A hub joins the two side plates of a 60 mm mecanum wheel and passes the motor's torque, 0.6 N m at peak, to both. Measured from the wheel's mid-plane, the plates' outer faces lie 15.5 mm to each side. Each plate is 1.9 mm thick, with an 18.1 mm bore and four M3 screws on a 24 mm circle, which reach 6.1 mm past it.

On one side a coupling lies flat on the plate and must clamp it; its pilot, 14.9 mm in diameter, reaches 3 mm inward from the plate's outer face and has to be centred. The plates carry eight skewed rollers between them, so the two screw patterns must line up. The rollers' surfaces come within 17.5 mm of the wheel's axis at the mid-plane. The wheel load is 14 N, trebled on bumps. 200 hubs a year.

Everything here is round except the screw holes, so I turn the hub from 6061 bar. It is 27.2 mm long between its shoulders, which sets the plates' distance. A 17.9 mm spigot at each end centres the plate. It is 1.7 mm long and so ends 0.2 mm inside the plate, and the coupling clamps the plate, never the spigot. The 15 mm bore takes the coupling's pilot.

The shoulders are 34 mm across, to back the plates well outside the screws. A plain cylinder of that size would pass the rollers by only 0.5 mm, so the body is waisted to 30 mm in the middle, which leaves 2.5 mm.

Each end has four M3 threads, 8 mm deep. Both ends are drilled and tapped in one clamping, in a box jig with bushes in line. If the patterns were turned against each other, the rollers would sit at the wrong angle.

The model, in build123d:

```python
"""Hub."""

from build123d import *

M3 = 3
M3_CORE = 2.5
WHEEL_W = 31
DISC_T = 1.9
HUB_D = 34
HUB_WAIST_D = 30
HUB_LAND = 1.6
HUB_BORE = 15
SPIGOT_D = 17.9
HUB_CHAMFER = 0.3
HUB_L = WHEEL_W - 2 * DISC_T
SPIGOT_L = DISC_T - 0.2  # it ends within the plate, so that the coupling clamps the plate and not the spigot
HUB_PCD, HUB_SCREWS, HUB_THREAD, HUB_DRILL = 24, 4, 8, 10.5
DOWN = (Align.CENTER, Align.CENTER, Align.MAX)

end, face, c = HUB_L / 2 + SPIGOT_L, HUB_L / 2, HUB_CHAMFER
half = [(HUB_D / 2, face - HUB_LAND), (HUB_D / 2, face - c), (HUB_D / 2 - c, face), (SPIGOT_D / 2, face), (SPIGOT_D / 2, end - c), (SPIGOT_D / 2 - c, end), (HUB_BORE / 2 + c, end), (HUB_BORE / 2, end - c)]
with BuildPart() as hub:
    with BuildSketch(Plane.XZ):
        with BuildLine():
            Polyline(*half, *[(r, -z) for r, z in reversed(half)])
            ThreePointArc((HUB_D / 2, HUB_LAND - face), (HUB_WAIST_D / 2, 0), half[0])
        make_face()
    revolve(axis=Axis.Z)
    with Locations(Plane.XY.offset(face), Plane.YX.offset(face)):
        with PolarLocations(HUB_PCD / 2, HUB_SCREWS, 45):
            Cylinder(M3 / 2, HUB_THREAD, align=DOWN, mode=Mode.SUBTRACT)
            Cylinder(M3_CORE / 2, HUB_DRILL, align=DOWN, mode=Mode.SUBTRACT)

result = hub.part
```
